When a robot's turn axis overruns at full speed, a lug on its column strikes a steel lever, which swings into a urethane pad. This part houses that lever. From the turn axis and the carriage's deck: the lever is 12 mm thick and 10 mm wide, lies from 26.5 to 38.5 mm high, and pivots on an 8 mm pin, 36 mm long, at x 88 in a boss 15 mm across, with its nose at x 50. The pads, 18 by 12 by 12 mm, flank it at x 70. A cap, 5 mm thick and flush with the pin's upper end, lies on top at 39 mm; two M6 screws at (88, ±15) pass through it into the deck, where 8 mm dowels stand 12 mm up at (66, 14) and (66, −6). An overrun brings 5 J, taken in 6 mm at the nose. Keep between radius 57 and 100 mm. 300 a year.

The wall behind each pad decides the material. If the pad acts as a spring, 5 J in 6 mm peaks at 2 × 5 / 0.006 = 1.7 kN on the nose. The lever is 38 mm long to the nose and 18 mm to the pad, so the pad presses with about 3.5 kN.

The wall is 4.5 mm thick and 20 mm long. Taken as a free cantilever loaded 6 mm up, it sees 3,500 × 6 × 6 / (20 × 4.5²) = 310 MPa. That would yield 6061-T6, at about 275 MPa; 7075-T6 stands about 500. The ends of the pocket support the wall further.

I mill the block, 38 by 43 by 39 mm, with one pocket 12.5 mm deep from above for lever and pads. Its mouth is 26 mm wide, so that the nose can swing. The pin is pressed 18.5 mm into the solid part below the lever. The dowels take the side load, and the M6 screws clamp cap and block together.

CAD program (CadQuery, mm):

```python
"""Stop block. Holds the turn stop's lever between its two pads; x is the distance from the turn axis."""

from math import radians, tan
import cadquery as cq

CLEARANCE = {3: 3.4, 4: 4.5, 5: 5.5, 6: 6.6, 8: 9}
DRILL_POINT = 140
PRESS, SLIP = -0.02, 0.02  # reamed holes for dowels
STOP_R = 58
STOP_BLOCK = (38, 43, 39)
STOP_CAP = (5, 16, 16)
STOP_PIVOT_X, STOP_BOLT_Y, STOP_DOWELS, TURN_PIN = 88, 15, [(66, 14), (66, -6)], (8, 36)
LEVER_T = 12
LEVER_W = 10
LEVER_BOSS = 15
STOP_PAD = (18, 12)
STOP_PAD_X = 70

STOP_SCREWS = [(STOP_PIVOT_X, y) for y in (-STOP_BOLT_Y, STOP_BOLT_Y)]
LEVER_Z = STOP_BLOCK[2] - LEVER_T - 0.5


def panel(w, h, x, z0, z1):
    return cq.Workplane("XY", origin=(x, 0, z0)).rect(w, h).extrude(z1 - z0)


def reamed(d, depth):
    """A blind reamed hole, down from a mouth at the origin."""
    core = round(d - 0.2, 1)
    tip = depth + 0.6 + core / 2 * tan(radians(90 - DRILL_POINT / 2))
    return (
        cq.Workplane("XZ")
        .polyline([
            (0, 0),
            (d / 2 + 0.3, 0),
            (d / 2, -0.3),
            (d / 2, -depth),
            (core / 2, -depth),
            (core / 2, -depth - 0.6),
            (0, -tip),
        ])
        .close()
        .revolve(360, (0, 0, 0), (0, 1, 0))
    )


STOP_PIN_Z = STOP_BLOCK[2] + STOP_CAP[0] - TURN_PIN[1]

height, (length, thick) = STOP_BLOCK[2], STOP_PAD

pocket = (
    panel(length + 2, LEVER_W + 2 * thick, STOP_PAD_X, LEVER_Z, height)
    .edges("|Z")
    .fillet(2.2)
    .union(panel(length, 26, STOP_R, LEVER_Z, height))
    .union(panel(2 * length, LEVER_BOSS + 2, STOP_PIVOT_X, LEVER_Z, height))
)

block = (
    panel(*STOP_BLOCK[:2], STOP_R + STOP_BLOCK[0] / 2, 0, height)
    .edges("|Z")
    .fillet(1)
    .cut(pocket)
    .faces(">Z")
    .workplane(origin=(0, 0, 0))
    .pushPoints(STOP_SCREWS)
    .hole(CLEARANCE[6])
)

pivot = reamed(TURN_PIN[0] + PRESS, LEVER_Z - STOP_PIN_Z)
block = block.cut(pivot.translate((STOP_PIVOT_X, 0, LEVER_Z)))

dowel = reamed(8 + SLIP, 12.5).rotate((0, 0, 0), (1, 0, 0), 180)
for x, y in STOP_DOWELS:
    block = block.cut(dowel.translate((x, y, 0)))

result = block
```
